A spraying drone keeps its electronics in a flat bay between two plates. Behind each arm's hinge the bay needs an upright panel that shuts out spray and lets the arm's leads through. Measured from the panel's centre:
- The plates are 3 mm thick, with their inner faces 78 mm apart. Each has two round-ended slots, 21.5 x 2.4 mm, centred 40 mm to either side.
- An aluminium hinge block begins 1.5 mm outboard of the slots' centreline.
- The neighbouring side walls leave 129 mm of width at the panel's outer face.
- An M20 x 1.5 cable gland sits at the centre, with a 26 mm lock nut behind it, and takes any pull on the leads.
- All seams are filled with sealant.
- Live 45 V terminals are close by.
- 1,200 a year.

The panel closes a gap and holds a gland, so it needs little strength, but it should insulate. I rout it from 2 mm phenolic laminate. That leaves 0.5 mm to the hinge block and 0.4 mm of play in the slots for sealant.

The body is 128 x 78 mm, so it also spaces the plates. Two tabs on each long edge, 20 mm wide, enter the slots. They stand out 2.8 mm, so they end just below the outer face of a 3 mm plate. A router can't cut a sharp inner corner, and a rounded one would hold the panel off the plate. I therefore drill a 3 mm relief at both root corners of every tab. The gland gets a 20.5 mm hole in the middle, where the nut has flat panel all round.

CAD program (CadQuery, mm):

```python
"""Bulkhead. Shuts the bay behind a hinge block, and carries the gland for the arm's leads."""

import cadquery as cq

PANEL_T = 2
BAY_H = 78
WALL_L = 128
TAB_AT, TAB_W, TAB_H, TAB_RELIEF = 40, 20, 2.8, 3
GLAND_HOLE = 20.5
WALL_RELIEFS = [(s * TAB_AT + e * TAB_W / 2, v * BAY_H / 2) for s in (-1, 1) for e in (-1, 1) for v in (-1, 1)]


bulkhead = (
    cq.Workplane("XY")
    .rect(WALL_L, BAY_H)
    .extrude(PANEL_T)
    .pushPoints([(-TAB_AT, 0), (TAB_AT, 0)])
    .rect(TAB_W, BAY_H + 2 * TAB_H)
    .extrude(PANEL_T)
    .faces(">Z")
    .workplane(origin=(0, 0, 0))
    .pushPoints(WALL_RELIEFS)
    .hole(TAB_RELIEF)
    .faces(">Z")
    .workplane(origin=(0, 0, 0))
    .hole(GLAND_HOLE)
)

result = bulkhead
```
